A solenoid's plunger runs in this tube, which also keeps 10 bar of air from the coil. Measure from the end face of the plastic pilot housing, outward positive.

The housing has an M14x1 thread 7.5 mm deep. Under it lies a 10 x 1.5 mm O-ring in 1.2 mm of height, which the tube must press down. The plunger is 8.9 mm across and slides 0.7 mm, 10 million times. A magnetic steel core closes the outer end for good: its 8.97 mm spigot enters 5 mm, up to a shoulder at 20.7 mm.

The coil slips over the tube and rests on the housing's face. Its bore is 10.2 mm, and its O-ring seals on a 10 mm surface. Round the tube's foot it leaves a recess 17.6 mm across and 1.6 mm deep. A nut on the core, tightened to 0.6 Nm on M10x1, holds the coil.

The flux must cross the tube's wall but not run along it. Damp air is normal. Yearly need: 30,000.

Flux that ran along the tube would bypass the plunger's working gap, so the tube must be non-magnetic. Stainless 304 is, and it stands damp air and welds to the core. I turn it from bar in one piece with its threaded foot.

The 9 mm bore gives the plunger 0.05 mm a side. With 10 mm outside for the coil's seal, the wall is 0.5 mm, a short gap for the flux. At 10 bar it carries 1 x 4.5 / 0.5 = 9 MPa round the tube. Lengthwise, the nut pulls about 0.6 / (0.2 x 0.010) = 300 N and the air 64 N: 364 / 14.9 mm² = 24 MPa.

The foot is 7.5 mm long, so its end squeezes the O-ring to 1.2 mm, or 20%. A 2 mm relief behind the thread lets the collar seat on the housing.

The collar is 17 mm across and 1.5 mm thick and stays inside the coil's recess. Two flats 15 mm apart take a spanner.

The model, in FreeCAD:

```python
"""Guide tube."""

import FreeCAD as App
import Part
from FreeCAD import Vector

BODY_L = 63
END = BODY_L / 2
PILOT_L = 38.5
PLUNGER_AT = 27.5
LIFT = 0.7
PLUNGER_L = 26
TUBE_D, TUBE_BORE, TUBE_THREAD, TUBE_BASE, TUBE_RELIEF_D, TUBE_RELIEF_W = 10, 9, 14, 7.5, 12.6, 2  # M14x1
COLLAR_D, COLLAR_T, COLLAR_FLATS, THREAD_EDGE = 17, 1.5, 15, 0.6
SPIGOT_L = 5
PILOT_END, PLUNGER_X = -END - PILOT_L, -END - PLUNGER_AT
POLE_X = PLUNGER_X - PLUNGER_L - LIFT
TUBE_L = PILOT_END - POLE_X + SPIGOT_L

thread, relief = TUBE_THREAD / 2, TUBE_RELIEF_D / 2
points = [(TUBE_BORE / 2, -TUBE_BASE), (thread - THREAD_EDGE, -TUBE_BASE), (thread, THREAD_EDGE - TUBE_BASE), (thread, -TUBE_RELIEF_W),
          (relief, -TUBE_RELIEF_W), (relief, 0), (COLLAR_D / 2, 0), (COLLAR_D / 2, COLLAR_T), (TUBE_D / 2, COLLAR_T),
          (TUBE_D / 2, TUBE_L), (TUBE_BORE / 2, TUBE_L)]
profile = Part.Face(Part.makePolygon([Vector(0, r, z) for r, z in points + points[:1]]))
tube = profile.revolve(Vector(0, 0, 0), Vector(0, 0, 1), 360)
flats = Part.makeBox(2 * COLLAR_D, COLLAR_FLATS, 3 * TUBE_L, Vector(-COLLAR_D, -COLLAR_FLATS / 2, -1.5 * TUBE_L))
tube = tube.common(flats)

result = tube
Part.show(result)
```
